This shaft joins a lever to a bevel wheel in a powered leg joint. It turns in a housing whose inner face is z = 0; all sizes are in mm.
- Lever: a recess of 50.03 diameter, from z = -1 to -2.5, centres the shaft's end. Six M6 screws on a 38 circle, at 45, 90, 135, 225, 270 and 315°, reach z = 9. Two 6 mm dowels at 0 and 180° reach z = 10.
- Bearings: 50 x 65 x 7 at z = 1.5 to 8.5, and 25 x 47 x 12 at z = 35 to 47, where the shaft ends.
- Wheel: bore 30 with an 8 mm keyway; hub and shims fill z = 10 to 31.5 and must not shift.
- A sensor holder with a plug of 17.95 x 5 sits centrally in the end at z = 47.
- Torque 125 N m, both ways.
- Worn on the leg, so every gram counts.
- 160 a year.

The diameters step down from a 54 mm collar, so the large bearing goes on from the lever's end and wheel and small bearing from the other. The collar, z = 8.5 to 10, is the shoulder for both sides.

The wheel's seat is 30.04 mm, a press fit; an 8 mm key backs it up. In a bore of exactly 30 mm the seat holds about 195 N m, but the tolerances of H6/s5 let the interference fall to 0.022 mm, which holds only 195 x 0.022/0.04 = 107 N m, less than the 125. So that the wheel can't shift, each seat must be ground 0.035 to 0.044 mm over its own wheel's measured bore, which holds 170 N m or more. A circlip groove at z = 31.5 holds the wheel down.

An 18 mm bore, 36 deep, saves about 70 g. The shear stress at the seat is then 16 x 125,000 x 30/(π(30⁴ - 18⁴)) = 27 MPa, before the keyway, which leaves 2 mm of wall over the bore. 42CrMo4 carries that easily. The bore narrows to 16 mm further up, which leaves a ledge under the 18 x 5 recess for the sensor holder.

Screw and dowel holes run through journal and collar, 12.5 mm long. The shaft is turned from both ends, then drilled and keyed. The seats of both bearings and the wheel are ground in one holding, so that they run true to each other. A grinding wheel can't cut a sharp corner between the wheel's seat and the collar, and the shim would ride up on the radius that it leaves. So a relief of 29.6 mm diameter, from z = 10 to 11, is turned there before grinding; the shear stress in it is 28 MPa. It leaves 20 of the hub's 20.5 mm on the seat, which the 195 N m allows for.

The part in build123d (millimetres):

```python
"""Output shaft."""

import math
from build123d import *

SHIM = 0.5  # DIN 988, behind the wheel: chosen from 0.3 to 0.7 to set the mesh; a second one under the wheel's circlip makes up 1.0
MAIN_BEARING = (50, 65, 7)
TOP_BEARING = (25, 47, 12)
TOP_Z = 35
WHEEL_TIGHT = 0.04  # over the wheel's measured bore: the seat alone then holds 195 N m, and the key backs it up
SEAT_TIGHT = 0.012
PIN_TIGHT = {"aluminium": 0.02, "steel": 0.01}  # holes for m6 pins are reamed so much under
WELL_Z = 8.5
SHAFT_END = -2.5
COLLAR_D = 54
WHEEL_Z = 10
HUB_TOP = 31
SEAT_D = 30
SEAT_RELIEF = (29.6, 1)  # diameter and width, turned before the seat is ground, so that the shim lies flat on the collar
SHAFT_BORE = 18
SHAFT_DEEP = 36
SHAFT_TOP = TOP_Z + TOP_BEARING[2]
CIRCLIP_Z = HUB_TOP + SHIM
SHAFT_THROAT = 16
MAGNET_PLUG = (18, 5)
SHAFT_MOUTH = (25, 8)
WHEEL_KEY = (8, 7, 20)
KEY_TIGHT = 0.02
OUTPUT_R = 19
OUTPUT_SCREWS = [(OUTPUT_R * math.cos(math.radians(a)), OUTPUT_R * math.sin(math.radians(a))) for a in (45, 90, 135, 225, 270, 315)]
OUTPUT_DOWELS = [(-OUTPUT_R, 0), (OUTPUT_R, 0)]
HIGH = (Align.CENTER, Align.CENTER, Align.MAX)


def under(height, spots):
    return Locations(*[Pos(x, y, height) * Rot(180, 0, 0) for x, y in spots])


def bore(d, deep, lead_in=0.0):
    Cylinder(d / 2, deep, align=HIGH, mode=Mode.SUBTRACT)
    if lead_in:
        Cone(d / 2, d / 2 + lead_in, lead_in, align=HIGH, mode=Mode.SUBTRACT)


def rounded(*corners):
    """A closed outline through corners (x, y) or (x, y, radius)."""
    with BuildSketch() as outline:
        turning = sum(a[0] * b[1] - a[1] * b[0] for a, b in zip(corners, corners[1:] + corners[:1]))
        Polygon(*[c[:2] for c in corners][:: 1 if turning > 0 else -1], align=None)
        for x, y, *radius in corners:
            if radius:
                fillet(outline.vertices().sort_by_distance((x, y, 0))[0], radius[0])
    return outline.sketch


def turned(*profile):
    """A solid of revolution about Z through (radius, z)."""
    with BuildPart() as solid:
        with BuildSketch(Plane.XZ):
            add(rounded(*profile))
        revolve(axis=Axis.Z)
    return solid.part


def shaft_profile():
    main, seat, top = (MAIN_BEARING[0] + SEAT_TIGHT) / 2, (SEAT_D + WHEEL_TIGHT) / 2, (TOP_BEARING[0] + SEAT_TIGHT) / 2
    groove = [(seat, CIRCLIP_Z), (14.3, CIRCLIP_Z), (14.3, CIRCLIP_Z + 1.6), (seat, CIRCLIP_Z + 1.6)]  # DIN 471, 30
    relief = [(seat, WHEEL_Z + SEAT_RELIEF[1]), (SEAT_RELIEF[0] / 2, WHEEL_Z + SEAT_RELIEF[1]), (SEAT_RELIEF[0] / 2, WHEEL_Z)]
    return [(0, SHAFT_TOP), (top - 0.5, SHAFT_TOP), (top, SHAFT_TOP - 0.5), (top, TOP_Z), (seat - 0.5, TOP_Z), (seat, TOP_Z - 0.5), *groove[::-1], *relief,
            (COLLAR_D / 2, WHEEL_Z), (COLLAR_D / 2, WELL_Z), (main, WELL_Z), (main, SHAFT_END + 0.5), (main - 0.5, SHAFT_END), (0, SHAFT_END)]


with BuildPart() as shaft:
    add(turned(*shaft_profile()))
    with under(SHAFT_END, [(0, 0)]):
        bore(SHAFT_BORE, SHAFT_DEEP)
        bore(*SHAFT_MOUTH)
    for spots, d in ((OUTPUT_SCREWS, 6), (OUTPUT_DOWELS, 6 - PIN_TIGHT["steel"])):
        with under(SHAFT_END, spots):
            bore(d, WHEEL_Z - SHAFT_END)
    with Locations((0, 0, SHAFT_TOP)):
        bore(SHAFT_THROAT, SHAFT_TOP)
        bore(*MAGNET_PLUG)
    with BuildSketch(Plane.YZ.offset(SEAT_D / 2 - 4)):
        with Locations((0, (WHEEL_Z + CIRCLIP_Z) / 2)):
            SlotOverall(WHEEL_KEY[2], WHEEL_KEY[0] - KEY_TIGHT, rotation=90)
    extrude(amount=5, mode=Mode.SUBTRACT)

result = shaft.part
```
